The front corners of a wrapping robot's rubber bumper get scuffed. A replaceable cover protects the left one and carries a reflector. Datum: centre of the bumper's nose arc; heights from the floor, in mm.
- The bumper's skin is upright at a radius of 377 up to a height of 118. It then slopes in to a radius of 323 at 150, and runs level inward. Both bends are rounded to a radius of 10. Behind the arc it continues as a straight flank that closes in by 4°.
- M6 screws hold the cover at a height of 72, at 4° and 22° ahead of the line straight across.
- A flexible stick-on reflector, 120 × 48, goes on the slope from 4° to 24°.
- The bumper folds deeply in a collision. The cover must follow without breaking or hardening it much.
- Nothing lower than 20.
- 5 to 40 °C, 1,500 a year.

A stiff cover would crack or stop the bumper from folding, so this one is rubber, a wall of 3 mm in EPDM. It is pressed and cured in a two-part mould. The section is open below and toward the machine, which lets the core out.

Its inside follows the bumper's skin with 0.2 mm of play, so it slips over without stretching. It starts at a height of 30 mm, covers the upright face and the slope, and laps 7 mm onto the level top, which hooks it in place above the screws.

The cover is 370 mm long, centred 16° ahead of the line straight across. That takes in the round corner, the start of the flank, both 6.6 mm screw holes and the whole reflector. The slope is about 63 mm wide from corner to corner. The rounded bends take 6 and 3 of that, which leaves about 54 flat, enough for the reflector's 48. Self-adhesive backing holds poorly on bare EPDM, and the reflector would peel off. So the slope is wiped clean of mould release with isopropanol and coated with an adhesion primer for EPDM that suits the reflector's adhesive. Once the primer is dry, the reflector is pressed on.

The part in build123d (millimetres):

```python
"""Left bumper cap."""

import math
from build123d import *

UP = (0, 0, 1)
BACK = (1, 0, 0)
BOTH = (-1, 1)
CUT = Mode.SUBTRACT
CLEAR = {3: 3.4, 4: 4.5, 5: 5.5, 6: 6.6, 8: 9, 10: 11, 12: 13.5}  # ISO 273 clearance holes


def sin(a):
    return math.sin(math.radians(a))


def cos(a):
    return math.cos(math.radians(a))


def tan(a):
    return math.tan(math.radians(a))


def polar(centre, r, a):
    return (centre[0] + r * cos(a), centre[1] + r * sin(a))


BUMPER_X = -840
BUMPER_R = 377
BUMPER_TAPER = 4
BUMPER_REAR = -353
BUMPER_KNEE = 118
BUMPER_TOP = 150
BUMPER_BAND = 54
CAP_ANGLE, CAP_HALF, CAP_WALL, CAP_LOW, CAP_FLANGE, CAP_PLAY = 16, 185, 3, 30, 61, 0.2
CAP_SCREWS, CAP_SCREW_Z = (4, 22), 72  # degrees round the nose


def at(x, y, z, way=UP, x_dir=None):
    """A place whose z axis points along way."""
    return Plane((x, y, z), x_dir=x_dir, z_dir=way).location


def outline(*corners):
    """A sketch through corners (x, y) or (x, y, radius)."""
    with BuildSketch(mode=Mode.PRIVATE) as sketch:
        Polygon(*[c[:2] for c in corners], align=None)
        for c in corners:
            if len(c) > 2:
                fillet(sketch.vertices().sort_by_distance((c[0], c[1], 0))[0], c[2])
    return sketch.sketch


def along_z(sketch, z0, z1, mode=Mode.ADD):
    """Extrudes a sketch drawn in (x, y)."""
    extrude(Plane.XY.offset(z0) * sketch, amount=z1 - z0, dir=UP, mode=mode)


def block(x0, x1, y0, y1, z0, z1, mode=Mode.ADD):
    with Locations(((x0 + x1) / 2, (y0 + y1) / 2, (z0 + z1) / 2)):
        Box(abs(x1 - x0), abs(y1 - y0), abs(z1 - z0), mode=mode)


def places(spots, way):
    return [s if isinstance(s, Location) else at(*(*s, 0)[:3], way) for s in spots]


def holes(spots, d, way=UP, reach=15):
    """Holes that run reach to either side of the spots."""
    with Locations(*places(spots, way)):
        Cylinder(d / 2, 2 * reach, mode=CUT)


def u_shape(centre, r, rear, taper=0):
    """An arc toward -x with straight sides back to rear, which close in by taper."""
    x, y = polar((centre, 0), r, 90 - taper)
    end = y - (rear - x) * tan(taper)
    with BuildSketch() as shape:
        with BuildLine():
            ThreePointArc((x, y), (centre - r, 0), (x, -y))
            Polyline((x, -y), (rear, -end), (rear, end), (x, y))
        make_face()
    return shape.sketch


def bumper_body(grow, low=0):
    """The bumper's outer form, filled, with its skin moved out by grow."""
    slope = math.degrees(math.atan2(BUMPER_TOP - BUMPER_KNEE, BUMPER_BAND))
    at_knee = (BUMPER_R + grow, BUMPER_KNEE + grow * tan((90 - slope) / 2))
    at_top = (BUMPER_R - BUMPER_BAND + grow * tan(slope / 2), BUMPER_TOP + grow)
    section = Plane.XZ * outline((0, low), (at_knee[0], low), (*at_knee, 10 + grow), (*at_top, 10 + grow), (0, at_top[1]))
    with BuildPart() as body:
        revolve(Rot(0, 0, 90 - BUMPER_TAPER) * section, Axis.Z, 180 + 2 * BUMPER_TAPER)
        for s in BOTH:
            extrude(Rot(0, 0, s * (90 - BUMPER_TAPER)) * section, amount=BUMPER_REAR - BUMPER_X + 30, dir=(cos(BUMPER_TAPER), -s * sin(BUMPER_TAPER), 0))
    return body.part


def cap_screws(s):
    """On the bumper's outer skin, about the centre of its nose; s is -1 on the left."""
    return [Rot(0, 0, s * (90 + a)) * at(BUMPER_R, 0, CAP_SCREW_Z, BACK) for a in CAP_SCREWS]


def cap_turn(s):
    """A cap is drawn with x pointing out through its middle."""
    return Rot(0, 0, s * (90 + CAP_ANGLE))


s = -1

back = cap_turn(s).inverse()
with BuildPart() as cap:
    add(back * bumper_body(CAP_WALL + CAP_PLAY, CAP_LOW))  # its slope is cleaned and primed for the reflector
    add(back * bumper_body(CAP_PLAY), mode=CUT)
    along_z(back * u_shape(0, BUMPER_R - CAP_FLANGE, 600, BUMPER_TAPER), 0, 200, CUT)
    block(0, 400, -CAP_HALF, CAP_HALF, 0, 200, Mode.INTERSECT)
    holes([back * p for p in cap_screws(s)], CLEAR[6])

result = cap.part
```
